- Fills the space between two stacked SFP+ ports and latches a module in each. Both modules have their latch post toward the middle.
- Datum: mouth plane, mid-height between the ports.
- Port walls lie 3.45 above and below the datum. The cage around it is 14 wide inside; the divider is welded to its sides.
- A connector starts 38.4 behind the mouth.
- Each post drops into a 3 mm square window whose front edge is 2.4 behind the mouth. On its way it can stand 0.65 beyond the port wall.
- The latch must lie on the module at rest, since modules are lower than the port, and spring back after every change.
- Vent holes, 1.5 across, pierce the cage's sides at mid-height and must stay open.
- Needed: 60,000 a year.

One strip of 0.3 mm nickel silver folds into a front wall and two plates, with a latch tab cut free in each plate. It comes off a progressive die and is plated after welding.

Each tab is 5 mm wide and rooted 19 mm behind the mouth. It is set 0.7 mm into the port, so it reaches the module across the play. The post therefore bends it by 0.7 + 0.65 = 1.35 mm. With 16.6 mm from root to catch, the stress is 1.5 x 130,000 x 0.3 x 1.35 / 16.6² = 290 MPa, within what half-hard strip springs back from. A tab of half that length would see four times as much and stay bent.

The tip turns toward mid-height by 40 degrees as a lead-in, and the front wall is notched 1.2 mm deep to let the post in.

Flanges 2.5 mm high along both plates take the welds. They stop 0.8 mm from mid-height, just clear of the vent holes.

CAD program (CadQuery, mm):

```python
"""Cage divider."""

from math import cos, radians, sin
import cadquery as cq

FOIL = 0.3
SFP_W = 14
SFP_H = 8.95
CAGE_H = 25.4
DIVIDER_H, DIVIDER_L = CAGE_H - 2 * (FOIL + SFP_H), 38.1  # the connector backs it
PLATE_Z = (DIVIDER_H - FOIL) / 2
FLANGE, FLANGE_Y, FLANGE_RELIEF = 2.5, -1.5, (0.9, 0.6)  # the plates' flanges are welded to the shell
LATCH_W, LATCH_ROOT, LATCH_SLOT, LATCH_NOTCH, LATCH_HOLE, LATCH_CATCH = 5, -19, 0.5, 1.2, 3, -2.4
LATCH_SET = 0.7
LEAD_Y = -1.9
LEAD_L = 1.2
LEAD = 40


def across(y):
    """Workplane at y: x to the right, z up; it extrudes toward the rear."""
    return cq.Workplane("XZ", origin=(0, y, 0))


def latch_path():
    """Middle line of the upper latch tab, toward the mouth."""
    z = PLATE_Z + LATCH_SET
    return [(LATCH_ROOT - LATCH_SLOT, PLATE_Z), (LATCH_ROOT, PLATE_Z), (LEAD_Y, z), (LEAD_Y + LEAD_L * cos(radians(LEAD)), z - LEAD_L * sin(radians(LEAD)))]


def folded(plane, path, length, t=FOIL, r=FOIL):
    """Bent sheet whose middle follows path, extruded from the plane."""
    points = [cq.Vector(*p) for p in path]
    normals = [cq.Vector(a.y - b.y, b.x - a.x).normalized() for a, b in zip(points, points[1:])]

    def side(offset):
        """Ends of one sheet face, with three arc points for each bend between them."""
        line = [points[0] + normals[0] * offset]
        for p, n1, n2 in zip(points[1:-1], normals, normals[1:]):
            bend = (r + t / 2) * (1 if n1.cross(n2).z > 0 else -1)
            centre = p + (n1 + n2) * (bend / (1 + n1.dot(n2)))
            line += [centre + n * (offset - bend) for n in (n1, (n1 + n2).normalized(), n2)]
        line.append(points[-1] + normals[-1] * offset)
        return [(p.x, p.y) for p in line]

    left, right = side(t / 2), side(-t / 2)[::-1]
    outline = plane.moveTo(*left[0])
    for line in (left, right):
        if line is right:
            outline = outline.lineTo(*line[0])
        for i in range(1, len(line) - 1, 3):
            outline = outline.lineTo(*line[i]).threePointArc(line[i + 1], line[i + 2])
        outline = outline.lineTo(*line[-1])
    return outline.close().extrude(length)


m, z, half = FOIL / 2, PLATE_Z, SFP_W / 2
divider = folded(cq.Workplane("YZ", origin=(-half, 0, 0)), [(FLANGE_Y, z), (-m, z), (-m, -z), (FLANGE_Y, -z)], SFP_W)
for s in (-1, 1):
    plate = folded(across(FLANGE_Y), [(m - half, s * (z - FLANGE)), (m - half, s * z), (half - m, s * z), (half - m, s * (z - FLANGE))],
                   DIVIDER_L + FLANGE_Y)
    slot = cq.Workplane(origin=(0, (LATCH_ROOT - LATCH_SLOT) / 2, s * DIVIDER_H / 2)).box(
        LATCH_W + 2 * LATCH_SLOT, LATCH_SLOT - LATCH_ROOT, 2 * LATCH_NOTCH)
    latch = folded(cq.Workplane("YZ", origin=(-LATCH_W / 2, 0, 0)), [(y, s * h) for y, h in latch_path()], LATCH_W)  # latch tab
    divider = divider.union(plate).cut(slot).union(latch)

reliefs = (
    cq.Workplane()
    .pushPoints([(x, FLANGE_Y - FLANGE_RELIEF[1] / 2) for x in (-half, half)])
    .box(2 * FLANGE_RELIEF[0], FLANGE_RELIEF[1], DIVIDER_H)
)
# window for the module's post
window = cq.Workplane(origin=(0, LATCH_CATCH - LATCH_HOLE / 2, 0)).box(LATCH_HOLE, LATCH_HOLE, CAGE_H)

result = divider.cut(reliefs).cut(window)
```
